When a pane is carried flat, up to 11 kN tries to pull the lifter's spindle out of its boss, and this cap holds it there. The datum is the boss's end face, 73 mm across with a 45 mm bore; a key slot widens that bore to a radius of 27.2 mm at its corners. The spindle ends 0.5 mm below the face and has two M10 threads, 22 mm apart across its centre. Under each screw's head lies a pair of wedge-lock washers, 16.6 mm across. The clamp force must stay well above the pull despite knocks and vibration. Quantity: 150 a year.

Two M10 screws at 40 N m give about 40 / (0.2 × 0.010) = 20 kN each. That is 40 kN of clamp against an 11 kN pull, so the joint does not open. The wedge-lock washers keep knocks and vibration from turning the screws loose; they must not be left out.

This clamp, not the pane, sets the thickness. The screws pull near the middle while the boss supports the edge. Across the two holes, 20 kN × 11.5 mm bends a section 34 mm wide and 12 mm thick: about 280 MPa, below the yield of C45. At 8 mm it would be over 600 MPa, and the cap would dish.

The cap is a plain turned disc, 56 mm in diameter, which reaches over the corners of the key slot. Its flat ends at a radius of 27 mm, so a gap of 0.2 mm stays open under the chamfer at each corner. The 11 mm holes are drilled in a jig and leave play for the screws. Both rims have a 1 mm chamfer, so either face can go down.

CAD program (OpenSCAD, mm):

```openscad
// Spindle cap.

$fn = 96;

lead = 1;  // chamfer on both rims
clear = [[4, 4.5], [5, 5.5], [8, 9], [10, 11]];  // clearance holes by screw size
spindle_cap_d = 56;
spindle_cap_t = 12;
spindle_screw = 10;
spindle_pitch = 22;
eps = 0.01;

module chamfered_disc(d, t, c) {
    rotate_extrude()
        polygon([
            [0, 0],
            [d / 2 - c, 0],
            [d / 2, c],
            [d / 2, t - c],
            [d / 2 - c, t],
            [0, t]
        ]);
}

difference() {
    chamfered_disc(spindle_cap_d, spindle_cap_t, lead);
    for (x = [-spindle_pitch / 2, spindle_pitch / 2])
        translate([x, 0, -eps])
            cylinder(d = lookup(spindle_screw, clear), h = spindle_cap_t + 2 * eps);
}
```
